- Connects a prosthetic foot's ankle spring to the leg's standard receiver.
- Datum: centre of the top face; x toward the heel, z up.
- Receiver: four-sided male pyramid, 16 mm across flats, 10 mm high, undercut 15°, on a dome of radius 25 mm and 38 mm diameter, cut flat at the sides to 32 mm across y.
- Spring head: back face at x = 7.8, top at z = -22. A tongue 20 mm wide, its top corners rounded 6 mm and its back edges 2 mm, rises between shoulders rounded 17 mm.
- Two M8 bolts arrive from the front at z = -28.5 and -48.5, and reach 8.1 mm past the spring's back.
- A clamp plate in front has its top at z = -18, between x = -17.5 and -16.5.
- Step load: 1,200 N down and 146 N·m in pitch.
- Wet contact with carbon fibre.
- 2,000 a year, which does not pay for forging dies.

Titanium resists corrosion beside wet carbon. Turning from bar gives the dome and neck; milling adds the pyramid, the side flats and the spring's seat.

A ledge at z = -22 rests on the spring, so body weight does not hang on the bolts. Behind the spring up to 11.2 mm of metal remains, enough for the M8 bolts to engage about one diameter. A pocket 20.4 mm wide takes the tongue. Beside it a 16 mm inside radius clears the spring's shoulders and avoids a sharp corner under the ledge. The ledge's front is bevelled over the clamp plate.

The pyramid's neck is the weak place. It is about 12.5 mm square, so 146 N·m gives about 450 MPa if the dome takes none of it. Annealed Ti-6Al-4V yields at 860 MPa and carries this. The parts list names titanium grade 2, which is not that alloy: it yields near 275 MPa, far below the 450 MPa at the neck, and must not be used. The list must be changed to grade 5, which is Ti-6Al-4V, before the adapter is made.

CAD program (CadQuery, mm):

```python
"""Adapter, built about the centre of its top face.

PACK_FRONT, PACK_TOP, UPPER_BOLT_Z, ADAPTER_X and ADAPTER_TOP count from the floor point under the foot's toe;
ADAPTER_X and ADAPTER_TOP are where the adapter's top face lies from there.
"""

import math
import cadquery as cq

M8 = 8
PACK_FRONT = 155
PACK_TOP = 150
LEAF_COUNT, LEAF_T, SLIT_W = 8, 1.9, 0.3  # even leaves round the inside of the bend, each with a slit before it
SHORT_LEAF_T = 3.2
TONGUE_W, TONGUE_R, TONGUE_EDGE_R, TONGUE_PLAY = 20, 6, 2, 0.4
UPPER_BOLT_Z = (143.5, 123.5)
TIP_LAND = 1  # thickness left at the clamp plate's top, and under the dome's rim, where their bevels run out
PLATE_DRAW = 1.5  # the least room behind the clamp plate's top, along the bolts
ADAPTER_X, ADAPTER_TOP = 168, 172
PYRAMID_AF, PYRAMID_ANGLE, PYRAMID_H, PYRAMID_ROOT_R = 16, 15, 10, 3
PYRAMID_CORNER_D, PYRAMID_NECK_D, PYRAMID_NECK_R, PYRAMID_CHAMFER = 19, 16, 1.5, 0.6
DOME_R, SHOULDER_D = 25, 22
ADAPTER_D, ADAPTER_AF, ADAPTER_H, ADAPTER_EDGE, ADAPTER_CORNER = 38, 32, 56, 0.5, 3
COVE_R = 16  # under the ledge; it stands clear of the pack's shoulders
CENTRE_D, CENTRE_DEPTH = 3, 1.5  # the spot in the pyramid's top


def tan(angle):
    return math.tan(math.radians(angle))


def dome_drop(radius):
    """How far the dome lies below the top face at a radius."""
    return PYRAMID_H + math.sqrt(DOME_R**2 - (SHOULDER_D / 2) ** 2) - math.sqrt(DOME_R**2 - radius**2)


LEAF_PITCH = LEAF_T + SLIT_W
PACK_BACK = PACK_FRONT + SHORT_LEAF_T + LEAF_COUNT * LEAF_PITCH
DOME_RIM = dome_drop(ADAPTER_D / 2)
REACH = 50  # length of the tongue's pocket, which runs out below the adapter


def tongue(play=0):
    """The pack's tongue, or with play its pocket in the adapter."""
    return (
        cq.Workplane("XY", origin=(PACK_FRONT, 0, PACK_TOP - REACH))
        .box(PACK_BACK - PACK_FRONT, TONGUE_W + play, REACH, centered=(False, True, False))
        .edges("|X").fillet(TONGUE_R)
        .faces(">X").edges().fillet(TONGUE_EDGE_R)
    )


def pyramid_flat():
    """The room outside one face of the pyramid, with its root."""
    return (
        cq.Workplane("XZ")
        .polyline([
            (PYRAMID_AF / 2 + tan(PYRAMID_ANGLE), 1),
            (PYRAMID_AF / 2 - PYRAMID_H * tan(PYRAMID_ANGLE), -PYRAMID_H),
            (ADAPTER_D, -PYRAMID_H),
            (ADAPTER_D, 1),
        ])
        .close()
        .extrude(ADAPTER_D, both=True)
        .edges("<X").fillet(PYRAMID_ROOT_R)
    )


def adapter_seat():
    """The room under the adapter's ledge for the spring pack; the ledge's nose is bevelled over the clamp plate."""
    back, ledge, nose = PACK_BACK - ADAPTER_X, PACK_TOP - ADAPTER_TOP, PACK_FRONT + TIP_LAND / 2 + PLATE_DRAW - ADAPTER_X
    lift = -DOME_RIM - ledge - TIP_LAND
    return (
        cq.Workplane("XZ")
        .moveTo(-ADAPTER_D / 2 - 1, ledge + lift)
        .lineTo(nose - lift, ledge + lift)
        .lineTo(nose, ledge)
        .lineTo(back - COVE_R, ledge)
        .tangentArcPoint((back, ledge - COVE_R), relative=False)
        .lineTo(back, -ADAPTER_H - 1)
        .lineTo(-ADAPTER_D / 2 - 1, -ADAPTER_H - 1)
        .close()
        .extrude(ADAPTER_D, both=True)
    )


# the turned blank, with the pyramid's corners, neck and dome
dome_mid = (SHOULDER_D + ADAPTER_D) / 4
adapter = (
    cq.Workplane("XZ")
    .moveTo(PYRAMID_CORNER_D / 2, -PYRAMID_CHAMFER)
    .lineTo(PYRAMID_NECK_D / 2, -PYRAMID_H)
    .lineTo(SHOULDER_D / 2, -PYRAMID_H)
    .threePointArc((dome_mid, -dome_drop(dome_mid)), (ADAPTER_D / 2, -DOME_RIM))
    .lineTo(ADAPTER_D / 2, ADAPTER_EDGE - ADAPTER_H)
    .lineTo(ADAPTER_D / 2 - ADAPTER_EDGE, -ADAPTER_H)
    .lineTo(0, -ADAPTER_H)
    .lineTo(0, -CENTRE_DEPTH)
    .lineTo(CENTRE_D / 2, 0)
    .lineTo(PYRAMID_CORNER_D / 2 - PYRAMID_CHAMFER, 0)
    .close()
    .revolve(360, (0, 0), (0, 1))
)
adapter = (
    adapter.edges("%CIRCLE")
    .edges(cq.selectors.BoxSelector(
        (-PYRAMID_NECK_D / 2 - 1, -PYRAMID_NECK_D / 2 - 1, -PYRAMID_H - 1),
        (PYRAMID_NECK_D / 2 + 1, PYRAMID_NECK_D / 2 + 1, -PYRAMID_H + 1),
    ))
    .filter(lambda e: abs(e.radius() - PYRAMID_NECK_D / 2) < 0.01)
    .fillet(PYRAMID_NECK_R)
)

# the pyramid's four faces
flat = pyramid_flat()
for i in range(4):
    adapter = adapter.cut(flat.rotate((0, 0, 0), (0, 0, 1), 90 * i))

# the flat sides, with their lower corners chamfered
sides = (
    cq.Workplane("XY")
    .box(2 * ADAPTER_D, ADAPTER_AF, 2 * ADAPTER_H)
    .edges("|X and <Z").chamfer(ADAPTER_CORNER)
)
adapter = adapter.intersect(sides)

adapter = adapter.cut(adapter_seat())
adapter = adapter.cut(tongue(TONGUE_PLAY).translate((-ADAPTER_X, 0, -ADAPTER_TOP)))

bolts = (
    cq.Workplane("YZ")
    .pushPoints([(0, z - ADAPTER_TOP) for z in UPPER_BOLT_Z])
    .circle(M8 / 2)
    .extrude(ADAPTER_D)
)
adapter = adapter.cut(bolts)  # tapped through

result = adapter
```
